This fixed plate carries the rotary handle of a hosed-down IP55 breaker box and lets three padlocks (4 to 8 mm shackles) hold it at OFF only. From the shaft axis on the cover's face, z outward: the cover has a 36 opening round the shaft and four 6.8 sockets, 5.5 deep on 44 x 44, with 2.9 screws coming from behind, and a 3 mm foam pad 58 square with a 49 hole wants squeezing by a third. The shaft has a 15.15 journal, a flange face at z = -2.3, and a 12 x 2 O-ring between z = 0.5 and 3. The handle's underside is at z = 4.4, its wall at radius 28.4 and its rim at z = 16.8. Its 9 wide notches sit at 30°, 150° and 270° at OFF, up to z = 14.5. Its window, 7.2 x 10.4 at radius 20.6, is then at 180° and has to show OFF or ON on the plate. A 5.6 lug at radius 19.5, -20°, reaches z = 2.1 and travels 90° clockwise; it must stop there under 4.5 N·m. Quantity: 20,000 yearly.

Bearing, stop and lock in one piece means a moulding, in PC-ABS V0. The plate is 63 square and 4 high, hollow by 2 underneath, which squeezes the 3 mm pad by a third.

A bore of 15.3 carries the journal and squeezes the O-ring about 15%; its upper edge is chamfered to lead the ring in. A raised ring at z = 4.3 takes a push on the handle, and the hub's lower end at z = -2 takes a pull.

The lug runs in a blind arc 6 wide and 2.4 deep, with 2° of overtravel at each end. It presses with 4.5/0.0195 = 231 N and the journal as hard the other way, so only the torque leaves through the four pegs, at 4.5/(4 x 0.0311) = 36 N each. Their screw holes are blind, so nothing leaks through.

A collar from radius 28.8 to 31.4 surrounds the handle. Its three windows are 8.6 high and face the notches only at OFF. Slides pulling right, left and down form them, so the upper two have level sills.

The part in CadQuery (millimetres):

```python
"""Handle plate."""

from math import cos, radians, sin, tan
import cadquery as cq

SHELL_DRAFT, DRAFT, RIB_DRAFT = 1.5, 1, 0.6
PLATE, PLATE_H, SKIN = 63, 4, 2
COLLAR_R, COLLAR_BORE_R, COLLAR_TOP = 31.4, 28.8, 16.3
LOCK_ANGLES, LOCK_W, LOCK_H, LOCK_Z = (30, 150, 270), 10, 8.6, 10.2  # for shackles of 4 to 8
SILL = (20, 10.7)  # where the sill of an upper window starts
NOTCH_PITCH, NOTCH_W, NOTCH_H = 31, 4.5, 1.4
PEG_GRID, PEG_D, PEG_L = (44, 44, 2, 2), 6.4, 5.5
HUB_D, HUB_L, BORE, THRUST_Z = 20, 2, 15.3, PLATE_H + 0.3
STOP_R = 19.5
STOP_W = 6
STOP_DEPTH = 2.4
STOP_ANGLE = -20
THROW, OVERTRAVEL = 90, 2  # less than the shaft's play on the breaker's own knob, so the lug stops the hand before that knob does
PAD = 58
MARK_R, MARK_DEPTH, MARK_FLANK = 20.6, 0.5, 30
PILOT = 2.3


def lean(height, angle=SHELL_DRAFT):
    return height * tan(radians(angle))


def outline(w, h, r=0):
    """A rectangle, with rounded corners if r is given."""
    s = cq.Sketch().rect(w, h)
    return s.vertices().fillet(r).reset() if r else s


def pin(d, tip, root, draft=RIB_DRAFT):
    """A boss or cored hole, d across at its tip and widening toward its root."""
    length = abs(root - tip)
    cone = cq.Solid.makeCone(
        d / 2, d / 2 + lean(length, draft), length, cq.Vector(0, 0, tip), cq.Vector(0, 0, root - tip)
    )
    return cq.Workplane(obj=cone)


def blade(w, h, tip, root, r=0, draft=RIB_DRAFT):
    """A rib or cored pocket, w x h at its tip and widening toward its root."""
    grow = lean(abs(root - tip), draft)
    return (
        cq.Workplane()
        .placeSketch(
            outline(w, h, r).moved(cq.Location((0, 0, tip))),
            outline(w + 2 * grow, h + 2 * grow, r + grow if r else 0).moved(cq.Location((0, 0, root))),
        )
        .loft(ruled=True)
    )


def lock_windows(reach=COLLAR_R + 1):
    """The ways of three padlock shackles through the collar: right, left and below. The upper two have level sills."""
    sections = []
    for run in (0, reach - SILL[0]):
        draft = lean(run, DRAFT)
        w = 6.5 + draft + lean(run, LOCK_ANGLES[0])
        place = cq.Location((SILL[1] - draft + w / 2, LOCK_Z, run))
        sections.append(outline(w, LOCK_H + 2 * draft, 0.8).moved(place))
    right = cq.Workplane("YZ", origin=(SILL[0], 0, 0)).placeSketch(*sections).loft(ruled=True)
    below = (
        blade(LOCK_W, LOCK_H, COLLAR_BORE_R - 1, reach, r=0.8, draft=DRAFT)
        .rotate((0, 0, 0), (1, 0, 0), 90)
        .translate((0, 0, LOCK_Z))
    )
    return right, right.mirror("YZ"), below


def stop_arc(z, width):
    """The track of the handle's stop lug, from just before OFF to just past ON."""
    start, end = STOP_ANGLE + OVERTRAVEL, STOP_ANGLE - THROW - OVERTRAVEL
    middle = (start + end) / 2
    inner, outer = STOP_R - width / 2, STOP_R + width / 2

    def polar(r, angle):
        return r * cos(radians(angle)), r * sin(radians(angle))

    return (
        cq.Workplane(origin=(0, 0, z))
        .moveTo(*polar(outer, start))
        .threePointArc(polar(outer, middle), polar(outer, end))
        .tangentArcPoint(polar(inner, end), relative=False)
        .threePointArc(polar(inner, middle), polar(inner, start))
        .tangentArcPoint(polar(outer, start), relative=False)
        .close()
    )


def grid(tool, *spacing):
    """Copies of a tool on a centred grid."""
    return cq.Workplane().rarray(*spacing).eachpoint(lambda loc: tool.val().moved(loc))


under = PLATE_H - SKIN
p = blade(PLATE, PLATE, PLATE_H, 0, r=1.2, draft=DRAFT).edges(">Z").fillet(0.4)
p = p.cut(blade(PAD + 1, PAD + 1, under, 0, r=0.5, draft=DRAFT))
p = p.cut(grid(blade(NOTCH_W, 6, NOTCH_H, 0), NOTCH_PITCH, PLATE, 2, 2))

taper = lean(COLLAR_TOP - PLATE_H + 1, DRAFT)
collar = (
    cq.Workplane("XZ")
    .polyline([
        (COLLAR_BORE_R, PLATE_H - 1), (COLLAR_R, PLATE_H - 1),
        (COLLAR_R - taper, COLLAR_TOP), (COLLAR_BORE_R + taper, COLLAR_TOP),
    ])
    .close()
    .revolve(360, (0, 0, 0), (0, 1, 0))
)
p = p.union(collar)
for window in lock_windows():
    p = p.cut(window)

# Bearing with thrust ring
p = (
    p.union(pin(HUB_D, -HUB_L, under))
    .union(pin(HUB_D + 1, THRUST_Z, under))
    .cut(pin(BORE, THRUST_Z, -HUB_L))
)
rim = BORE / 2 + 1
p = p.edges(
    cq.selectors.BoxSelector((-rim, -rim, THRUST_Z - 0.1), (rim, rim, THRUST_Z + 0.1), boundingbox=True)
).chamfer(0.5)  # leads the seal in

# blind arc for the handle's stop lug
p = p.union(stop_arc(under, STOP_W + 3).extrude(-1.6))
p = p.cut(stop_arc(PLATE_H, STOP_W).extrude(-STOP_DEPTH))

p = p.union(grid(pin(PEG_D, -PEG_L, under), *PEG_GRID))
p = p.cut(grid(pin(PILOT, under + 0.6, -PEG_L), *PEG_GRID))

# OFF and ON marks, read through the handle's window
flank = lean(MARK_DEPTH, MARK_FLANK)
off_mark = (
    cq.Workplane("XZ", origin=(-MARK_R, 0, PLATE_H))
    .polyline([(1.7, 0), (2.6, 0), (2.6 - flank, -MARK_DEPTH), (1.7 + flank, -MARK_DEPTH)])
    .close()
    .revolve(360, (0, 0, 0), (0, 1, 0))
)
on_mark = blade(
    1 - 2 * flank, 5 - 2 * flank, PLATE_H - MARK_DEPTH, PLATE_H, draft=MARK_FLANK
).translate((0, MARK_R, 0))
p = p.cut(off_mark).cut(on_mark)

result = p
```
